- One half of the base of a small desktop robot arm. Two equal halves meet at a vertical plane and stand on the bench.
- Datum: the middle of the meeting plane, at bench level; x along the plane, y away from it, z up.
- The arm's first servo holder stands on a level face at z = 30 mm. It has four M3 screws on a 14 mm circle centred at x = 0, y = 33.5 mm; their nuts must be reachable from below.
- The base is screwed to the bench near its outer corners. Hold-down force is about 5 N with the arm stretched out, and up to 15 N when the shoulder stalls with the finger tips against a stop.
- That stall tilts the holder with about 1 N m, in any direction.
- Room for this half: 110 mm along x, 55 mm along y.
- Dry classroom, handled by children.
- 10,000 a year.

The half needs a level top, a foot on the bench and a flat back. A channel on its side gives all three from one sheet with two bends: 90 mm long, 45 mm deep and 30 mm high.

At 10,000 a year it is pierced and bent in a progressive die from 2 mm 5052 sheet, then anodised. Spread over the full 90 mm at the bend, 1 N m gives 1,000 / (90 × 2² / 6) = 17 MPa, far below yield.

The open front lets fingers reach the holder's nuts. Four M3 holes along the web join the halves. The holder's pattern, with an 8 mm bore in its middle, is punched at x = -35, 0 and 35 mm in both flanges. The outer bores take the bench screws, and a screwdriver reaches them through the upper flange. These are 4 mm screws with 12 mm washers, put in from the open front, as their heads alone would slip through the 8 mm bores. As both flanges are alike, the piece can't be fitted upside down. Free corners have a 5 mm radius for the hands.

The model, in FreeCAD:

```python
"""Base beam, drawn lying on its web: x runs along the meeting plane, z away from it and y down; the origin is 15 mm above the bench."""

import math

import FreeCAD as App
import Part
from FreeCAD import Vector

M3_CLEAR = 3.2
PATTERN_R, PATTERN_BORE = 7, 8
SHEET = 2
BEND_R = 2
BEAM_L, BEAM_H, BEAM_FLANGE, BEAM_CORNER = 90, 30, 45, 5
BEAM_PITCH, BEAM_ROW, BEAM_SIDE_HOLE = 35, 33.5, 14
BEAM_BOLTS = (-42, -14, 14, 42)
PATTERN = [(PATTERN_R, 0), (0, PATTERN_R), (-PATTERN_R, 0), (0, -PATTERN_R)]


def side_hole(x, z, radius):
    """A cutter along y through both flanges."""
    return Part.makeCylinder(radius, BEAM_H + 2, Vector(x, -BEAM_H / 2 - 1, z), Vector(0, 1, 0))


def horn_holes(*centres):
    """The standard 25T horn pattern about each centre: a bore of 8 and four M3 holes on a circle of 14."""
    holes = []
    for x, z in centres:
        holes.append(side_hole(x, z, PATTERN_BORE / 2))
        holes += [side_hole(x + dx, z + dz, M3_CLEAR / 2) for dx, dz in PATTERN]
    return holes


def bent_section(x, y0, y1, height, t=SHEET, r=BEND_R):
    """The section at x of a sheet lying from y0 to y1, bent up at both ends to the given height."""

    def line(start, end):
        return Part.LineSegment(Vector(x, *start), Vector(x, *end)).toShape()

    def bend(y, z, inward, radius):
        mid = radius * (1 - math.sqrt(0.5))
        return Part.Arc(
            Vector(x, y, z + radius),
            Vector(x, y + inward * mid, z + mid),
            Vector(x, y + inward * radius, z),
        ).toShape()

    outer = r + t
    return Part.Face(Part.Wire([
        line((y0, height), (y0, outer)),
        bend(y0, 0, 1, outer),
        line((y0 + outer, 0), (y1 - outer, 0)),
        bend(y1, 0, -1, outer),
        line((y1, outer), (y1, height)),
        line((y1, height), (y1 - t, height)),
        line((y1 - t, height), (y1 - t, outer)),
        bend(y1 - t, t, -1, r),
        line((y1 - outer, t), (y0 + outer, t)),
        bend(y0 + t, t, 1, r),
        line((y0 + t, outer), (y0 + t, height)),
        line((y0 + t, height), (y0, height)),
    ]))


beam = bent_section(-BEAM_L / 2, -BEAM_H / 2, BEAM_H / 2, BEAM_FLANGE).extrude(Vector(BEAM_L, 0, 0))

# The free corners of the flanges
corners = [
    e for e in beam.Edges
    if abs(e.CenterOfMass.z - BEAM_FLANGE) < 1e-4 and abs(e.Length - SHEET) < 1e-4
]
beam = beam.makeFillet(BEAM_CORNER, corners)

holes = horn_holes(*[(k * BEAM_PITCH, BEAM_ROW) for k in (-1, 0, 1)])
holes += [side_hole(k * BEAM_SIDE_HOLE, BEAM_ROW + PATTERN_R, M3_CLEAR / 2) for k in (-1, 1)]
holes += [Part.makeCylinder(M3_CLEAR / 2, SHEET + 2, Vector(x, 0, -1)) for x in BEAM_BOLTS]

result = beam.cut(holes)
Part.show(result)
```
